People work beside this diesel generator, so its four canopy doors need a sound-absorbing layer inside. Each door is a steel tray, 606 mm wide and 699 mm high.

Take the hinge edge and mid-height as datum:
- Hinge screws end in M6 nuts at 20 and 64 mm, 237 mm above and below the middle.
- An M6 earth stud stands at 48 mm, at mid-height. Its strap always leaves downward, but two of the doors hang upside down.
- The latch's body is centred at 488 mm, 124 mm wide and 78 mm high. Four M5 nuts surround it, 45 mm to each side and 46 mm up and down.

When the door is shut, a sponge seal covers the outer 10 mm at both sides and 9 mm at top and bottom, starting 21.5 mm from the door's inner face. The door frame lies 31.5 mm from that face.

The air inside is warm and the doors get slammed. All nuts must stay within a spanner's reach. We need 1,200 a year.

This layer should cover as much of the door as the seal and the fittings allow. I use 25 mm foam, glued to the door's skin. It stays 6.5 mm short of the frame, so the door closes on its seal and not on the foam.

The foam is thicker than the 21.5 mm at which the seal begins, so it has to lie inside the seal. At 570 x 659 mm it keeps 8 mm away at the sides and 11 mm at top and bottom.

Four notches free the fittings. Those at the hinges are 44 mm high and leave about 16 mm round the nuts for a socket. The earth stud's notch is 220 mm high, equally far up and down, so one shape suits doors hung either way up. The latch's notch runs out through the edge; a closed window would leave a weak strip about 20 mm wide there.

About 0.33 m² of foam remains. The laser cuts the outline and notches in one pass, without a die.

The part in build123d (millimetres):

```python
"""Door lining. x runs from a line 2 mm outside the door's hinge edge, y inward from the door's outer face, z up from mid-height."""

from math import radians, sin, tan
from build123d import *

SKIN = 1.52
FOAM = 25
BAY_L = 1220
DOOR_H = 699
HINGE_Z = 237
LATCH_X = 490
DOOR_STUD_X = 50


def pair(size, middle=0):
    return middle - size, middle + size


CUT = Mode.SUBTRACT


def wall(y):
    """x and z; what is drawn here grows toward -y."""
    return Plane.XZ.offset(-y)


def run_of(points, radii, closed):
    """Lines from point to point, with an arc of the given radius at each corner."""
    stops = []
    for k, (corner, r) in enumerate(zip(points, radii)):
        if not r:
            stops.append([corner])
            continue
        back, ahead = (points[k - 1] - corner).normalized(), (points[(k + 1) % len(points)] - corner).normalized()
        half = radians(back.get_angle(ahead)) / 2
        stops.append([corner + back * (r / tan(half)), corner + (back + ahead).normalized() * (r / sin(half) - r), corner + ahead * (r / tan(half))])
    edges = []
    for here, there in zip(stops, stops[1:] + stops[:1] * closed):
        if len(here) == 3:
            edges.append(Edge.make_three_point_arc(*here))
        if (there[0] - here[-1]).length > 1e-4:
            edges.append(Edge.make_line(here[-1], there[0]))
    return Wire(edges)


def outline(points, plane=Plane.XY):
    """A closed sketch; a third number rounds that corner."""
    if sum(a[0] * b[1] - a[1] * b[0] for a, b in zip(points, [*points[1:], points[0]])) < 0:
        points = points[::-1]
    return plane * Face(run_of([Vector(p[0], p[1]) for p in points], [p[2] if len(p) > 2 else 0 for p in points], True))


def oblong(u0, u1, v0, v1, r=0, plane=Plane.XY):
    return outline([(u0, v0, r), (u1, v0, r), (u1, v1, r), (u0, v1, r)], plane)


face, margin = wall(SKIN + FOAM), 20
with BuildPart() as p:
    extrude(oblong(margin, BAY_L / 2 - margin, *pair(DOOR_H / 2 - margin), 0, face), FOAM)
    extrude([oblong(LATCH_X - 80, BAY_L, -65, 65, 10, face), oblong(0, DOOR_STUD_X + 30, -110, 110, 10, face),
             *[oblong(0, 90, *pair(22, z), 10, face) for z in pair(HINGE_Z)]], FOAM, mode=CUT)

result = p.part
```
